Two servos on each rover's arm stick out in the open. Each needs a cover that also clamps it to its mounting plate. That makes 20 a year.

Datum: the ears' rear face and the output axis. The ears are 54.5 x 20 and 2.5 thick, with the plate in front of them. The case behind is 40.4 x 20 and 26.7 deep. Both are centred 10.1 from the output axis. The ear holes are 49.5 x 10 apart, and the plate has M3 threads in line with them.

A flat lead, 2.6 x 3.6, leaves the end nearest the output, 22.7 behind the datum. It is fixed to the servo. Up to two leads must be tied down beside that exit with a cable tie, 2.5 x 1 and 8 mm across inside its loop, so that a snag doesn't pull on the servo.

Holding a load, the servo turns up to 8.5 W into heat for 10 s at most, and up to 6.3 W for as long as it holds. Rain and knocks are normal.

The cover is a cup, 58 x 26 and 29 deep behind the ears. It has to press on the ears, so its rim stops 0.3 mm short of the plate. Four long M3 screws run through the solid ends, 8.5 mm thick, and their heads are sunk 2 mm.

The lead can't be unplugged from the servo. A 4 mm slot therefore runs from its exit to the open side, and the cover slides on over it. Next to the exit stands a small saddle with a curved slot for a cable tie.

A closed cup would trap the 6.3 W. Each flank has three openings of 10 x 23, which is 690 mm² a side; they let in some rain, and I accept that. Two shallow grooves run along the back.

The openings don't make a long hold safe. Cover and openings together have about 6750 mm² of outside, which at 10 W/m²K sheds 0.07 W/K in still air. A steady 6.3 W would thus warm the cover by over 90 K, and PETG softens at about 80 °C. I therefore ask the controller's programmer to fold the arm before either servo's mean over five minutes passes 0.3 A. At 6.8 V that is 2 W, or about 30 K, which makes 70 °C in the shade on a 40 °C day. From rest, a hold at the full 6.3 W can then last about a minute and a half. The cover depends on this limit, so until it is set, the arm mustn't hold a load for longer than that in any five minutes, all holds added up.

Printed in PETG on that back, open side up, it needs support only in the counterbores and under the saddle.

CAD program (FreeCAD, mm):

```python
"""Servo cover; it presses the ears on their plate.
The ears' rear face lies on z = 0, the output axis is z and points to the plate, and the lead leaves toward +x."""

import FreeCAD as App
import Part
from FreeCAD import Vector

X, Y, Z = Vector(1, 0, 0), Vector(0, 1, 0), Vector(0, 0, 1)
SIDES = (-1, 1)
FIT = 0.3  # play a side round a part in a printed pocket
TIE_BUNDLE = 8
TIE_W = 2.5
TIE_T = 1
TIE_POST = (4, 14)
SADDLE_L, SADDLE_H = 8, 6  # length; height to the middle of the tie's loop, which holds the leads on the saddle's top
SERVO_L = 40.4
SERVO_W = 20
SERVO_MID = -10.1
SERVO_DOWN = 26.7
EARS_L, EAR_T, EAR_PITCH = 54.5, 2.5, (49.5, 10)
EAR_HOLES = [(SERVO_MID + sx * EAR_PITCH[0] / 2, sy * EAR_PITCH[1] / 2) for sx in SIDES for sy in SIDES]
LEAD_AT = (SERVO_MID + SERVO_L / 2, 0, 4 - SERVO_DOWN)
COVER_SIZE, COVER_H = (58, 26), 29
COVER_VENTS, COVER_VENT_PITCH, COVER_VENT_W, COVER_VENT_Z = 3, 13, 10, (-25, -2)  # in both flanks
COVER_SADDLE = Vector(SERVO_MID + COVER_SIZE[0] / 2 + SADDLE_H, -8, LEAD_AT[2])
BUTTON_HEAD = {3: (5.7, 1.65), 4: (7.6, 2.2), 5: (9.5, 2.75)}  # ISO 7380
CLEARANCE = {3: 3.4, 4: 4.5}


def block(x, y, z):
    """A box between limits."""
    return Part.makeBox(x[1] - x[0], y[1] - y[0], z[1] - z[0], Vector(x[0], y[0], z[0]))


def span(half, at=0):
    return (at - half, at + half)


def tie_slot(tie):
    """The way of a cable tie through its post."""
    half = TIE_W / 2 + 0.5
    start = tie - Y * half
    outer = Part.makeCylinder(TIE_BUNDLE / 2 + TIE_T + 1, 2 * half, start, Y)
    return outer.cut(Part.makeCylinder(TIE_BUNDLE / 2, 2 * half, start, Y))


def tie_saddle(tie):
    return block((tie.x - SADDLE_H, tie.x - 0.6), span(SADDLE_L / 2, tie.y), span(TIE_POST[0] / 2, tie.z))


length, width = COVER_SIZE
cover = block(span(length / 2, SERVO_MID), span(width / 2), (-COVER_H, EAR_T - FIT))
upright = [e for e in cover.Edges if e.BoundBox.ZLength > COVER_H]
cover = cover.makeChamfer(1, upright)

pockets = [
    block(span(EARS_L / 2 + FIT, SERVO_MID), span(SERVO_W / 2 + FIT), (0, EAR_T)),
    block(span(SERVO_L / 2 + FIT, SERVO_MID), span(SERVO_W / 2 + FIT), (-SERVO_DOWN - 0.2, 0)),
    block((0, length), span(2), (LEAD_AT[2] - 2.3, EAR_T)),  # the lead's way out
]
for s in SIDES:  # grooves along the face
    pockets.append(block(span(length / 2, SERVO_MID), span(0.4, s * EAR_PITCH[1] / 2), (-COVER_H, 0.4 - COVER_H)))
for i in range(COVER_VENTS):  # the case is cooled through both flanks, enough for a mean of 2 W, which the controller must keep to
    x = SERVO_MID + (i - (COVER_VENTS - 1) / 2) * COVER_VENT_PITCH
    pockets.append(block(span(COVER_VENT_W / 2, x), span(width / 2), COVER_VENT_Z))
for pocket in pockets:
    cover = cover.cut(pocket)

cover = cover.fuse(tie_saddle(COVER_SADDLE)).removeSplitter()
cover = cover.cut(tie_slot(COVER_SADDLE))

counterbore = 2
head_z = counterbore - COVER_H
for x, y in EAR_HOLES:
    cover = cover.cut(Part.makeCylinder(CLEARANCE[3] / 2, EAR_T - head_z, Vector(x, y, head_z), Z))
    cover = cover.cut(Part.makeCylinder((BUTTON_HEAD[3][0] + 0.5) / 2, counterbore, Vector(x, y, -COVER_H), Z))

result = cover.removeSplitter()
Part.show(result)
```
